In a motor's power socket, this contact joins the earth wire to the plug, and must touch before the live contacts and part after them. Its datum is the rear face of the socket's insulator, where the live contacts' tips stand 18 mm forward; the insulator holds it in a hole 4 mm wide and 7 mm long, and behind the face in a sleeve of 5.2 mm bore, 9.1 mm deep, closed by a plate with a 3.8 mm hole for the wire. The wire has 4 mm² of stranded copper and is 3.6 mm over its insulation, and the plug's socket contact takes 3.6 mm; 5,000 a year.

The order of contact is a matter of length: the tip stands 20 mm forward, 2 mm ahead of the live ones. The contact end is 3.6 mm in diameter with a well-rounded tip, so that it finds the plug's socket.

The pin is turned from free-cutting brass in one piece and gilded, so that the contact doesn't tarnish.

It is held without any fastener. The middle, 3.9 mm, fits the insulator's hole with 0.1 mm of play. Behind it the barrel widens to 5 mm, and this shoulder stops the pin from being pulled forward. The barrel is 9 mm long in 9.1 mm of room, so when the plug pushes, its rear end meets the plate, whose hole is smaller. The pin floats a little and can line itself up.

The barrel's 3 mm bore, 8 mm deep, takes the bare strands, and its 1 mm wall is crimped onto them. As turned from hard-drawn rod, that wall is liable to crack in the crimp and let the earth wire work loose. The barrel is therefore soft-annealed by induction before the pin is gilded, while the contact end stays hard.

The part in build123d (millimetres):

```python
"""Earth pin. Its barrel alone is soft-annealed for the crimp, before gilding."""

from build123d import *

INSERT_T = 3
INSERT_SLEEVE_L = 9
INSERT_COLLAR_L = 4
POWER_PIN = (3.6, 18, 4, INSERT_T + INSERT_COLLAR_L, 5, INSERT_SLEEVE_L, 3, 8)
EARTH_LEADS_BY = 2  # IEC 60204-1: it makes first and breaks last
EARTH_PIN = (POWER_PIN[0], POWER_PIN[1] + EARTH_LEADS_BY, *POWER_PIN[2:])
PIN_PLAY = 0.1  # the pin's middle is so much thinner than the insulator's hole
UP = (Align.CENTER, Align.CENTER, Align.MIN)


def outline(points, plane=Plane.XY):
    """A closed sketch through (x, y) points; a third number rounds that corner."""
    with BuildSketch(plane) as sketch:
        with BuildLine():
            Polyline(*[p[:2] for p in points], close=True)
        make_face()
        for x, y, radius in (p for p in points if len(p) == 3):
            fillet(sketch.vertices().sort_by_distance((x, y, 0))[0], radius)
    return sketch.sketch


def section(*points):
    """The half section of a round shape, through (diameter, z) points."""
    return outline([(p[0] / 2, *p[1:]) for p in points], Plane.XZ)


def pin_outline(pin):
    """From the crimp barrel's mouth to the tip."""
    d, tip, seat, seat_l, barrel, barrel_l = pin[:6]
    return [(barrel, -barrel_l), (barrel, 0), (seat - PIN_PLAY, 0), (seat - PIN_PLAY, seat_l - 0.4), (d, seat_l), (d, tip, 0.4 * d)]


pin = EARTH_PIN

with BuildPart() as contact:
    revolve(section((0, -pin[5]), *pin_outline(pin), (0, pin[1])))
    with Locations((0, 0, -pin[5])):
        Cylinder(pin[6] / 2, pin[7], align=UP, mode=Mode.SUBTRACT)

result = contact.part
```
